Short roller chains run along the outside of a conveyor's side plate, and hands must be kept off them. The plate is 760 mm long, 140 high and 10 thick. From its outer face the shafts stand out 29 mm; from its lower edge the chains reach from 21 to 127 mm up, and lengthwise to 350 mm each side of the middle. Three M4 threads are ready in the plate's top edge, at mid-thickness, at -300, 0 and 300. A support rail lies level with the lower edge and sticks out 15 mm. Fitters reach its screws from above and take it off to oil the chains. One end of the plate runs 160 mm out through the machine's wall, under a hood that covers one of the screws, and the wall's opening ends 50 mm from the plate's outer face; with the hood and the wall's panels off, there is free room beside it. Damp air; 60 a year.

A shallow box that hangs on the plate's top edge covers the chains and draws off sideways once the hood and the wall's panels are off and three screws are out. With the wall shut it can move only 12 mm, and it needs 29 to clear the shafts. I fold it from 1.5 mm DC01, laser-cut and powder coated against the damp. At 60 a year, a press tool wouldn't pay.

It is as long as the plate, 760 mm. The inside is 36.5 mm deep, which leaves 7.5 beyond the shaft ends. All four edges are folded in, so ends and underside are closed and the large face is stiff.

The top flange is 10 mm deeper than the others, 48 in all, and lies on the plate's edge. Its three 4.5 mm holes fall on the middle of that edge. The box is 140.5 high, so its lower flange hangs 1 mm clear of the support rail and the top flange seats fully.

The part in FreeCAD (millimetres):

```python
"""Chain guard. Its top flange lies on the side plate (the cheek), whose outer face is at y = 38 and lower edge at z = -1."""

import math

import FreeCAD as App
import Part
from FreeCAD import Vector

X, Y, Z = Vector(1, 0, 0), Vector(0, 1, 0), Vector(0, 0, 1)
DOWN = Vector(0, 0, -1)
CLEAR = {2.5: 2.9, 3: 3.4, 4: 4.5, 5: 5.5, 6: 6.6, 8: 9, 10: 11, 12: 13.5}


def folded(u, v, start, end, first, last, t):
    """Section of a strip t thick, lying along u from start to end, with its ends folded up along v to first and last.
    The inside radii are t."""
    def point(a, b):
        return u * a + v * b

    def line(a, b):
        return Part.LineSegment(point(*a), point(*b)).toShape()

    def bend(a, b, centre, radius, side):
        k = radius * math.sqrt(0.5)
        middle = (centre + side * k, 2 * t - k)
        return Part.Arc(point(*a), point(*middle), point(*b)).toShape()

    low, high = start + 2 * t, end - 2 * t
    edges = [
        line((start, first), (start, 2 * t)),
        bend((start, 2 * t), (low, 0), low, 2 * t, -1),
        line((low, 0), (high, 0)),
        bend((high, 0), (end, 2 * t), high, 2 * t, 1),
        line((end, 2 * t), (end, last)),
        line((end, last), (end - t, last)),
        line((end - t, last), (end - t, 2 * t)),
        bend((end - t, 2 * t), (high, t), high, t, 1),
        line((high, t), (low, t)),
        bend((low, t), (start + t, 2 * t), low, t, -1),
        line((start + t, 2 * t), (start + t, first)),
        line((start + t, first), (start, first)),
    ]
    return Part.Face(Part.Wire(edges))


SHEET = 1.5
CHEEK = 10


def tray(width, height, depth, t=SHEET, top=None):
    """A panel with its face on y = 0, standing on z = 0, with all four edges folded in."""
    half, edge = width / 2, 2 * t
    sides = folded(X, Y, -half, half, depth, depth, t).translated(Z * edge)
    sides = sides.extrude(Z * (height - 2 * edge))
    flanges = folded(Z, Y, 0, height, depth, top or depth, t).translated(X * (edge - half))
    flanges = flanges.extrude(X * (width - 2 * edge))
    return sides.fuse(flanges).removeSplitter()


LINE_LENGTH = 760
CHEEK_H = 140
GUARD_SCREWS, GUARD_DEPTH = (-300, 0, 300), 38

high = CHEEK_H + SHEET - 1
guard = tray(LINE_LENGTH, high, GUARD_DEPTH, top=GUARD_DEPTH + CHEEK)
for x in GUARD_SCREWS:
    guard = guard.cut(Part.makeCylinder(CLEAR[4] / 2, SHEET, Vector(x, GUARD_DEPTH + CHEEK / 2, high), DOWN))

result = guard
Part.show(result)
```
